This is a reusable centrifuge bottle for at least 700 mL of watery sample, including solvents such as ethanol. It is washed and autoclaved.

It stands in a rigid holder that is 96.4 mm across at its floor, with a 20.5 mm corner radius, widens by 0.55 degrees a side and is 105 mm deep. The holder can itself give 0.12 mm a side. At speed the liquid presses with 4 MPa at the bottom.

The screw cap has a round thread, 64 mm x 4 mm pitch and 12 mm long, and its skirt hangs 17.5 mm below your rim. It seals with a tapered ring that enters the mouth by 3 mm, 59.2 mm across at its tip and 60.3 mm at your rim. Stay under 150 mm in height. 2,000 a year.

A free-standing 2 mm wall would see 4 x 46 / 2 = 92 MPa, far more than polypropylene holds. So the body copies the holder: 96 mm at the heel, the same corner radius and the same taper. It swells 0.2 mm to the holder and 0.12 mm with it, which costs about 0.32 / 48 x 1,400 = 9 MPa.

PP takes solvents and the autoclave. Blow moulding makes a hollow body with a narrower neck in one piece. It likes round shapes, hence the 17 mm shoulder radius and the coarse round thread.

At 134 mm high it holds about 780 mL to the brim. The neck is 18 mm high, so the cap's skirt clears the shoulder by about 0.4 mm as the seal first grips.

Blowing leaves a rough mouth. The rim is faced, and a 3 mm bevel from 59.1 to 60.2 mm is cut inside it, so the cap's ring grips by 0.04 mm a side.

CAD program (FreeCAD, mm):

```python
"""PP bottle."""

from math import radians, sin, tan
import FreeCAD as App
import Part
from FreeCAD import Vector

FLOOR_CORNER = 23
SLEEVE_DRAFT = 0.55
BOTTLE_R = 48
BOTTLE_WALL = 2
PP_BOTTLE_H = 134
BOTTLE_HEEL = FLOOR_CORNER - 2.5
NECK_D = 64
NECK_H = 18
NECK_BORE, BEVEL_R, BEVEL_L = 59.1, 30.1, 3  # the mouth is faced and bevelled for the cap's seal ring


def lean(height, angle):
    return height * tan(radians(angle))


def outline(corners):
    """The face inside an outline, with its corners rounded."""
    points = [Vector(c[0], 0, c[1]) for c in corners]
    edges = []
    end = points[-1]  # the first and last corners are sharp
    for i, corner in enumerate(corners):
        point = start = leave = points[i]
        arc = None
        if len(corner) == 3:
            radius = corner[2]
            back = (points[i - 1] - point).normalize()
            ahead = (points[i + 1] - point).normalize()
            half = back.getAngle(ahead) / 2
            start = point + back * (radius / tan(half))
            leave = point + ahead * (radius / tan(half))
            middle = point + (back + ahead).normalize() * (radius / sin(half) - radius)
            arc = Part.Arc(start, middle, leave).toShape()
        edges.append(Part.LineSegment(end, start).toShape())
        if arc:
            edges.append(arc)
        end = leave
    return Part.Face(Part.Wire(edges))


def bottle_body(height, wall=0):
    """The outside of a bottle or, with a wall, the room in it. It is tapered like the sleeve, which backs it at speed."""
    shoulder, neck = height - NECK_H - 0.75 * wall, (NECK_BORE if wall else NECK_D) / 2
    face = outline([(0, wall), (BOTTLE_R - wall, wall, BOTTLE_HEEL - wall), (BOTTLE_R - wall + lean(shoulder - 5, SLEEVE_DRAFT), shoulder - 5, 17 - wall),
                    (neck, shoulder, 2 + 1.5 * wall), (neck, height), (0, height)])
    return face.revolve(Vector(0, 0, 0), Vector(0, 0, 1), 360)


height = PP_BOTTLE_H

bottle = bottle_body(height).cut(bottle_body(height, BOTTLE_WALL))
bottle = bottle.cut(Part.makeCone(NECK_BORE / 2, BEVEL_R, BEVEL_L, Vector(0, 0, height - BEVEL_L)))

result = bottle
Part.show(result)
```
